- Load-bearing centre of a seating pin for a wafer pod on a cleanroom cart. Six per cart, 1,200 a year.
- Datum: the top of the deck's mat, z = 0.
- The pod's 90° V groove rests on the pin's round end, apex at z = 41.5. Contact is at 45°, 3.5 mm from the axis.
- An acetal sleeve with a 9 mm bore grips this part and must stand with its foot at z = 0. Its 12 mm top rounds inward from z = 32 at an 8.5 mm radius; this part continues the curve.
- Below, a steel pan lies at z = −3. The mat leaves a 26 mm hole around the pin.
- Flush in the pan is a blind M6 hole, threaded 13 mm deep.
- Loads: 120 N down; a 150 N sideways knock at z = 38.
- Charge must drain from pod to pan.
- Worn pins are changed from above with hand tools. Wiped with isopropanol.

Weight and charge both enter through two small contacts, where plastic would creep and wear. The core is therefore bare 304, turned from 17 mm hexagon bar.

Its round end continues the sleeve's 8.5 mm radius and closes with a 2 mm tip radius. The shank is 9.06 mm across, so the contacts at 3.5 mm from the axis fall on steel, and the extra 0.06 mm grips the sleeve's bore. Acetal relaxes under a lasting press, so on a plain shank that grip would fade and the sleeve could lift. Four turned rings from z = 3 to z = 11 therefore stand out to 9.3 mm, 0.12 mm beyond the shank all round. Each slopes above, so that the sleeve slides down over it, and is square below, where the bore closes in again and catches. They stretch the bore by 0.3 / 9 = 3.3% on the way; acetal snap fits bear about 6%. A straight knurl would keep the sleeve from turning, which does no harm, but hardly from lifting. The knock bends the shank's root to 150 × 38 / 73 mm³ = 78 MPa, well below yield.

A 3 mm slice of the hexagon remains as a flange. It stands on the pan, brings the sleeve's foot level with the mat and takes a thin spanner once the mat is off.

The M6 stud is 11 mm long and stops short of the thread's end. A 4.6 mm relief under the flange lets it seat flat. The knock pulls on the stud with about 150 × 41 / 8.5 = 720 N; whether the tightened joint stays closed has to be tested.

The model, in CadQuery:

```python
"""Pin core. Its hexagon stands on the pan in the mat's hole and carries the cone at z = 0; its round end carries the pod."""

import cadquery as cq
from math import sqrt

RIM_H = 40
MAT_T = 3
PIN_D, PIN_H, GROOVE_APEX = 12, 13, 14.5
PIN_END_R, PIN_TIP_R = 8.5, 2  # the steel end bears at 45 degrees in the pod's V groove, and earths the pod
CONE_BORE = 9
CORE_PRESS = 0.06
BARB_D = 9.3  # rings on the shank, square below and sloping above, keep the cone from lifting
BARB_Z, BARB_TOP, BARB_PITCH = 3, 11, 2
CORE_HEX = 17
STUD_D = 6
STUD_L = 11
RELIEF_D = 4.6
RELIEF_L = 2
CONE_H = RIM_H - PIN_H
PIN_END_R0 = PIN_D / 2 - PIN_END_R  # centre of the pin's rounding
PIN_END_Z0 = CONE_H + GROOVE_APEX - PIN_END_R0 - PIN_END_R * sqrt(2)
PIN_TIP_Z0 = PIN_END_Z0 + sqrt((PIN_END_R - PIN_TIP_R) ** 2 - PIN_END_R0**2)
PIN_TIP_EDGE = -PIN_END_R0 * PIN_TIP_R / (PIN_END_R - PIN_TIP_R)  # radius at which the two roundings meet


def pin_end(r):
    """Height of the pin's rounded end above the mat, at radius r."""
    return PIN_END_Z0 + sqrt(PIN_END_R**2 - (r - PIN_END_R0) ** 2)


shank, stud, neck, end = (CONE_BORE + CORE_PRESS) / 2, STUD_D / 2, -MAT_T - RELIEF_L, -MAT_T - STUD_L
side, edge, tip = (shank, pin_end(shank)), (PIN_TIP_EDGE, pin_end(PIN_TIP_EDGE)), (0, PIN_TIP_Z0 + PIN_TIP_R)
end_mid = (shank + PIN_TIP_EDGE) / 2
tip_mid = PIN_TIP_EDGE / 2

core = (
    cq.Workplane("XZ")
    .moveTo(*tip)
    .lineTo(0, end)
    .lineTo(RELIEF_D / 2, end)
    .lineTo(stud, end + stud - RELIEF_D / 2)
    .lineTo(stud, neck)
    .lineTo(RELIEF_D / 2, neck)
    .lineTo(RELIEF_D / 2, -MAT_T)
    .lineTo(shank, -MAT_T)
)
for z in range(BARB_Z, BARB_TOP, BARB_PITCH):
    core = core.lineTo(shank, z).lineTo(BARB_D / 2, z)
core = (
    core.lineTo(shank, BARB_TOP)
    .lineTo(*side)
    .threePointArc((end_mid, pin_end(end_mid)), edge)
    .threePointArc((tip_mid, PIN_TIP_Z0 + sqrt(PIN_TIP_R**2 - tip_mid**2)), tip)
    .close()
    .revolve(360, (0, 0, 0), (0, 1, 0))
)
hexagon = cq.Workplane("XY").polygon(6, CORE_HEX * 2 / sqrt(3)).extrude(-MAT_T)

result = core.union(hexagon)
```
